Gloved hands hold this bow to guide a lifting arm. Two of them, back to back, close a loop round an upright post 30 mm wide and 20 mm deep; their ends meet on the post's middle line, at its top and bottom, with axes 405 mm apart. The loop may reach no more than 200 mm out from the post. A valve box with the stop button is held on a plate in one lower corner. A palm can strike that button with 400 N, square to the loop, 100 mm out from the post's middle line and 94 mm below the loop's centre. Handled all day indoors; 240 a year.

A round tube of 22 mm is comfortable to grip, and bending makes each half in one piece, with no joint under the hand. The bow is a C: two legs of 160 mm and a side of 405 mm, measured on the axis. The outside reaches 171 mm from the post's middle line. Both bends have a 36 mm radius, so one bending die makes them.

The wall is 2 mm, in S235, which welds to post and plate. As a hard case I let the lower leg take the whole blow. It bends with 400 x 0.100 = 40 N m, or 69 MPa, and twists with 400 x 0.109 = 44 N m, or 38 MPa. Together that is about 95 MPa, well under yield. In fact the upper leg helps.

The C is the same turned end for end, so one piece makes both halves of the loop.

CAD program (FreeCAD, mm):

```python
"""Handle bow."""

import math

import FreeCAD as App
import Part
from FreeCAD import Vector

LOOP_W = 320
LOOP_H = 405
LOOP_D = 22
LOOP_WALL = 2
LOOP_R = 36

x = LOOP_W / 2
y = LOOP_H / 2
xc = x - LOOP_R
yc = y - LOOP_R
d = LOOP_R * math.sqrt(0.5)

path = Part.Wire([
    Part.LineSegment(Vector(0, -y, 0), Vector(xc, -y, 0)).toShape(),
    Part.Arc(Vector(xc, -y, 0), Vector(xc + d, -yc - d, 0), Vector(x, -yc, 0)).toShape(),
    Part.LineSegment(Vector(x, -yc, 0), Vector(x, yc, 0)).toShape(),
    Part.Arc(Vector(x, yc, 0), Vector(xc + d, yc + d, 0), Vector(xc, y, 0)).toShape(),
    Part.LineSegment(Vector(xc, y, 0), Vector(0, y, 0)).toShape(),
])


def rod(radius):
    profile = Part.Wire(Part.Circle(Vector(0, -y, 0), Vector(1, 0, 0), radius).toShape())
    return path.makePipeShell([profile], True, False)


bow = rod(LOOP_D / 2).cut(rod(LOOP_D / 2 - LOOP_WALL))

result = bow
Part.show(result)
```
